- Moving plate of a spring-applied brake: springs push it onto a friction disc, a magnet pulls it back 0.12 mm.
- Datum: its magnet side and the shaft axis; y up.
- Magnet: inner pole 17 to 35 in diameter, outer pole 47 to 58; flux 0.59 mWb.
- Springs: six on a 26 circle, 350 N together.
- Friction lining on the other side: 36 inside, 46 outside. The plate takes 2.9 N m from it, both ways.
- Three fixed round posts, diameter 5, on a 52.4 circle at 30, 150 and 270°, guide the plate and take that torque. They are cut to suit its thickness.
- Shaft: up to 16.03, turning at up to 5,000 rpm.
- A fixed cable guide, 19 wide, its lower corners rounded to 3.2, passes at the top from y = 25.5 outwards.
- Quantity: 5,000 a year, one to each brake.

Flux sets the thickness. It crosses the plate from inner to outer pole, and at the inner pole's rim, radius 17.5, a 3.8 mm plate offers 2π × 17.5 × 3.8 = 418 mm². That is 1.4 T, which mild steel carries.

The plate is 58 across, to cover both poles, with a 17 bore round the shaft. Three slots open to the rim fit the posts with 0.1 of play across. Each post takes 2.9 / (3 × 0.0262) = 37 N. The slots end at radius 23.35, just outside the lining, so its whole face bears on steel.

A notch at the top leaves 0.3 all round the cable guide.

The blank is laser-cut with stock in the slots, which are then milled because they guide. Both faces are ground, since a gap of 0.12 leaves no room for warp or uneven thickness.

CAD program (CadQuery, mm):

```python
"""Brake armature. Three milled slots guide it on the spacers; the blank has stock in them.

z = 0 is the lining's side; the magnet's side, the brief's datum, lies at z = 3.8.
"""

import cadquery as cq

BRAKE_D = 58
YOKE_BORE = 17
BRAKE_CIRCLE = 52.4
SPACER_ANGLES = (30, 150, 270)
NOTCH_WIDTH = 19
NOTCH_FLOOR = 25.5
NOTCH_ROUND = 3.2
NOTCH_PLAY = 0.3
ARMATURE = 3.8
SPACER_D = 5
SPACER_PLAY, SPACER_END_ROOM = 0.1, 0.3  # the plate rocks by 0.2 degrees on its posts, and the braked shaft by 0.6, since the friction disc has play on its hub too


def lead_notch(play=0):
    """The leads pass the brake through a notch in its rim."""
    return (
        cq.Sketch()
        .push([(0, NOTCH_FLOOR - play + BRAKE_D / 4)])
        .rect(NOTCH_WIDTH + 2 * play, BRAKE_D / 2)
        .reset()
        .vertices()
        .fillet(NOTCH_ROUND + play)
    )


stock = 0

slot_width = SPACER_D + SPACER_PLAY - 2 * stock
slots = (
    cq.Workplane("XY")
    .polarArray(BRAKE_CIRCLE / 2 + SPACER_D / 2 - SPACER_END_ROOM, SPACER_ANGLES[0], 360, len(SPACER_ANGLES))
    .slot2D(SPACER_D + slot_width, slot_width)
    .extrude(ARMATURE)
)

armature = (
    cq.Workplane("XY")
    .circle(BRAKE_D / 2)
    .circle(YOKE_BORE / 2)
    .extrude(ARMATURE)
    .cut(cq.Workplane("XY").placeSketch(lead_notch(NOTCH_PLAY)).extrude(ARMATURE))
    .cut(slots)
)

result = armature
```
